- Back of a snake robot's camera head; it also holds the servo that turns the neck.
- Datum: the servo's output axis is z, x points to the tail.
- Servo: case x −30.5 to 10.2, 19.7 wide, from z −14.5 up; ears 54.5 long and 2.5 thick, undersides at z 8.5; lead leaves at +x, z −13. A cover clamps from z −15.5.
- The neck's fork turns 90 degrees each way round z, its web 27 mm from the axis.
- Camera cup in front: outside 47, bore 42.2, rim at x −41 with a 45 degree inner bevel 1.8 deep. A key 3 wide and 1.5 high stands in its bore at −z. The joint is permanent.
- Camera cable, 3.4 mm, with a 4 × 8 mm plug. It leaves rearward beside the servo; a tie 5.6 mm across, inside the head, must not follow.
- Stall torque 1 N m. Three a year.

Two jobs meet here: a round closure for the cup and a cradle for the servo. I print them as one piece in PLA, standing on the spigot with the cradle rising from it; only the nose needs support.

The servo's front ear reaches x −37.4, inside the round part. So that part is a solid disc 12 mm thick, from x −33 to −45, with a pocket for the ear. The servo goes in ear first at a slant and swings down onto crush ribs, which take the 1 N m without play: 31 N on ribs 32 mm apart.

The spigot is 42 mm across, 0.2 less than the cup's bore. A 45 degree cone centres the cup and gives the glue a face, and a notch for the key fixes the camera's angle.

The cable's slot, 4.6 × 8.8 mm with 0.5 mm corner radii, runs beside the cradle's wall. The 5.6 mm tie doesn't pass it, so a tug on the cable ends at the disc. The plug does pass, with 0.3 mm to spare on each long side and 0.4 mm at each end. A slot of 4.2 × 8.4 mm with 1 mm corner radii would stop it: they would stand 0.2 mm into the corners of a square 4 × 8 mm plug.

The model, in CadQuery:

```python
"""Head mount. The head's back plate, with the first servo's cradle."""

import math
import cadquery as cq

PITCH = 66.3  # axis to axis
FORK_W = 31
THIN_WEB_BACK = 31.5  # less PITCH, it gives where the cradle's walls start, inside the disc
LEAD_IN = 0.4
CRUSH, RIB_H = 0.2, 0.8  # a crush rib stands into what it grips by the printer's scatter
SERVO_L, SERVO_W, SERVO_AXIS = 40.7, 19.7, 10.2
SERVO_MID = SERVO_AXIS - SERVO_L / 2
SERVO_FLOOR = -14.5
EAR_Z = 8.5
EAR_L = 54.5
EAR_HOLE_D = 4.4
EAR_HOLES = [(SERVO_MID + x, y) for x in (-49.5 / 2, 49.5 / 2) for y in (-5, 5)]
LEAD_Z, WIRE_D = -13, 1.3
FIT = 0.3  # round the servo
CRADLE_FLOOR, CRADLE_TOP = -FORK_W / 2, 17
WALL_FOOT, WALL_CROWN, WALL_RIM = 12, 13.6, 11.5  # half widths
FOOT_BEVEL = 0.8  # along each wall's lower outer edge
CRADLE_START = THIN_WEB_BACK - PITCH
WALL_END_TOP, WALL_END = 7.5, 11
NOSE_X, NOSE_HALF_W, NOSE_R, CHIN_R = 20.5, 11.2, 4, 12
NOSE_TAPER_START, NOSE_TAPER_END = 8, 15
EAR_PILOT_D = 2.8
HEAD_PILOT_L = 10  # the head's ear holes are blind
SEAT_Z = EAR_Z - FIT  # the ears lie on crush ribs, so that the gear case always closes and the cradle is still squeezed
SEAT_RIBS, SEAT_RIB_Y, SEAT_RIB_L = (-34.2, 14.6), 8, 2
WALL_RIBS, WALL_RIB_TOP = (-26, 6), -2  # along the case: they take the servo's torque without play
TIP_AT = (-38, 5)
EAR_SLOT_Z = -9
ROOF = [(-40.5, 11.6), (-36.4, 15), (-34.2, 22.2), (-31, 24)]
LEAD_NOTCH_W = 5
PUSH_FIT = 0.2
HEAD_D, HEAD_WALL = 47, 2.4
HEAD_BACK = -33
HEAD_SEAM = -41
HEAD_BACK_R = 1.2
SPIGOT_L, SEAT, KEY_W, KEY_H = 4, 1.8, 3, 1.5  # the cup is glued on a keyed spigot with a 45 degree seat
CAMERA_CABLE_AT = (-16.2, 2)
CAMERA_SLOT_W, CAMERA_SLOT_L, CAMERA_SLOT_R = 4.6, 8.8, 0.5  # passes the cable's small, square-cornered plug, but not its tie


def crush_rib(length):
    """A sharp ridge along z: its crest is the axis and points to +y, its foot is sunk in a wall, and its upper end is a lead-in."""
    lead_in = (
        cq.Workplane("YZ")
        .polyline([(0, length), (0, length + RIB_H), (-RIB_H, length + RIB_H)]).close()
        .extrude(RIB_H, both=True)
    )
    return (
        cq.Workplane("XY")
        .polyline([(0, 0), (-RIB_H, -RIB_H), (RIB_H, -RIB_H)]).close()
        .extrude(length + RIB_H)
        .cut(lead_in)
    )


def cradle():
    """Two thin, crowned walls and a rounded nose that carries the servo's near ear."""
    section = cq.Workplane("YZ", origin=(CRADLE_START, 0, 0))
    block = (
        section
        .moveTo(WALL_FOOT, CRADLE_FLOOR)
        .threePointArc((WALL_CROWN, 0), (WALL_RIM, CRADLE_TOP))
        .lineTo(-WALL_RIM, CRADLE_TOP)
        .threePointArc((-WALL_CROWN, 0), (-WALL_FOOT, CRADLE_FLOOR))
        .close()
        .extrude(NOSE_X - CRADLE_START)
    )
    for way in (-1, 1):
        bevel = (
            cq.Workplane("YZ", origin=(CRADLE_START, 0, 0))
            .polyline([
                (way * (WALL_FOOT - FOOT_BEVEL), CRADLE_FLOOR),
                (way * (WALL_FOOT + 2 * FOOT_BEVEL), CRADLE_FLOOR),
                (way * (WALL_FOOT + 2 * FOOT_BEVEL), CRADLE_FLOOR + 3 * FOOT_BEVEL),
            ]).close()
            .extrude(NOSE_X - CRADLE_START)
        )
        block = block.cut(bevel)

    side = [(CRADLE_START, WALL_CROWN + 0.5), (NOSE_TAPER_START, WALL_CROWN + 0.5), (NOSE_TAPER_END, NOSE_HALF_W), (NOSE_X, NOSE_HALF_W)]
    plan = (
        cq.Workplane("XY")
        .polyline([(x, -y) for x, y in side] + side[::-1]).close()
        .extrude(FORK_W, both=True)
        .edges("|Z and >X").fillet(NOSE_R)
    )
    profile = (
        cq.Workplane("XZ")
        .polyline([
            (CRADLE_START, CRADLE_FLOOR), (NOSE_X, CRADLE_FLOOR), (NOSE_X, SEAT_Z), (WALL_END, SEAT_Z),
            (WALL_END_TOP, CRADLE_TOP), (CRADLE_START, CRADLE_TOP),
        ]).close()
        .extrude(FORK_W, both=True)
        .edges("|Y and >X and <Z").fillet(CHIN_R)
    )
    return block.intersect(plan).intersect(profile)


def servo_room():
    """What is taken out of a cradle: the case's window, the ears' seats and holes, the lead's notch and, under a roof, the room in which the servo swings in."""
    half, far, near = SERVO_W / 2 + FIT, SERVO_MID - SERVO_L / 2 - FIT, SERVO_AXIS + FIT
    room = cq.Workplane("XY", origin=(SERVO_MID, 0, 0)).box(near - far, 2 * half, 2 * FORK_W)
    for z, way in ((CRADLE_FLOOR, 1), (CRADLE_TOP, -1)):  # lead-ins for the servo's cover and the case
        room = room.union(
            cq.Workplane(cq.Plane((SERVO_MID, 0, z), (1, 0, 0), (0, 0, way)))
            .rect(near - far + 2 * FIT * (way > 0), 2 * (half + FIT))
            .extrude(2 * FIT, taper=45)
        )
    room = room.union(
        cq.Workplane("XY", origin=(SERVO_MID, 0, SEAT_Z))
        .box(EAR_L, 2 * half, FORK_W / 2, centered=(False, True, False))
    )

    roof = (
        cq.Workplane("XZ")
        .polyline([(SERVO_MID, SEAT_Z), (SERVO_MID, ROOF[-1][1]), *ROOF[::-1], (ROOF[0][0], SEAT_Z)]).close()
        .extrude(half, both=True)
    )
    tip = (
        cq.Workplane("XZ")
        .polyline([(far, TIP_AT[1]), (far, SEAT_Z), (far - 1, SEAT_Z)]).close()
        .extrude(half, both=True)
    )
    # the arc of the case's near lower edge
    swing_r = math.dist(TIP_AT, (SERVO_AXIS, SERVO_FLOOR)) + FIT / 2
    low_x, high_x = [TIP_AT[0] + math.sqrt(swing_r**2 - (z - TIP_AT[1]) ** 2) for z in (SERVO_FLOOR, EAR_Z)]
    sweep = (
        cq.Workplane("XZ")
        .moveTo(SERVO_MID, SERVO_FLOOR)
        .lineTo(low_x, SERVO_FLOOR)
        .threePointArc((TIP_AT[0] + swing_r, TIP_AT[1]), (high_x, EAR_Z))
        .lineTo(SERVO_MID, EAR_Z)
        .close()
        .extrude(half, both=True)
    )
    room = room.union(roof).union(tip).union(sweep)
    for x, y in EAR_HOLES:
        if x > 0:  # that arc meets the near ear holes: slots leave no feather edge
            room = room.union(
                cq.Workplane("XY", origin=(x - EAR_HOLE_D, y, EAR_SLOT_Z))
                .box(EAR_HOLE_D, EAR_PILOT_D, SEAT_Z - EAR_SLOT_Z, centered=(False, True, False))
            )

    pilots = (
        cq.Workplane("XY", origin=(0, 0, EAR_Z))
        .pushPoints(EAR_HOLES)
        .circle(EAR_PILOT_D / 2)
        .extrude(-HEAD_PILOT_L)
    )
    lead_notch = (
        cq.Workplane("YZ", origin=(0, 0, CRADLE_FLOOR))
        .rect(LEAD_NOTCH_W, 2 * (LEAD_Z + WIRE_D - CRADLE_FLOOR))
        .extrude(NOSE_X)
        .edges("|X").fillet(1)
    )
    return room.union(pilots).union(lead_notch)


def servo_ribs():
    """Crush ribs: two on each wall and two under each ear."""
    ribs = cq.Workplane("XY")
    wall_rib = crush_rib(WALL_RIB_TOP - SERVO_FLOOR).translate((0, CRUSH - SERVO_W / 2, SERVO_FLOOR + FIT))
    for x in WALL_RIBS:
        for turn in (0, 180):
            ribs = ribs.add(wall_rib.rotate((0, 0, 0), (0, 0, 1), turn).translate((x, 0, 0)))
    seat_rib = crush_rib(SEAT_RIB_L).rotate((0, 0, 0), (1, 1, 1), 120)  # along x, crest up
    for x in SEAT_RIBS:
        for y in (-SEAT_RIB_Y, SEAT_RIB_Y):
            ribs = ribs.add(seat_rib.translate((x, y, EAR_Z + CRUSH)))
    return ribs


inner = HEAD_D / 2 - HEAD_WALL
spigot, end = inner - PUSH_FIT / 2, HEAD_SEAM - SPIGOT_L
mount = (
    cq.Workplane("XY")
    .polyline([
        (end, 0), (HEAD_BACK, 0), (HEAD_BACK, HEAD_D / 2), (HEAD_SEAM, HEAD_D / 2), (HEAD_SEAM, spigot + SEAT), (HEAD_SEAM - SEAT, spigot),
        (end + LEAD_IN, spigot), (end, spigot - LEAD_IN),
    ]).close()
    .revolve(360, (0, 0, 0), (1, 0, 0))
    .edges(">X").fillet(HEAD_BACK_R)
)
keyway = (
    cq.Workplane("YZ", origin=(end, 0, -inner))
    .rect(KEY_W + 2 * PUSH_FIT, 2 * (KEY_H + PUSH_FIT))
    .extrude(SPIGOT_L - SEAT)
)
mount = mount.cut(keyway).union(cradle()).cut(servo_room())
for rib in servo_ribs().vals():
    mount = mount.union(cq.Workplane(obj=rib))

# way for the camera's cable
cable_slot = (
    cq.Workplane("YZ", origin=(end, *CAMERA_CABLE_AT))
    .rect(CAMERA_SLOT_W, CAMERA_SLOT_L)
    .extrude(HEAD_BACK - end)
    .edges("|X").fillet(CAMERA_SLOT_R)
)

result = mount.cut(cable_slot)
```
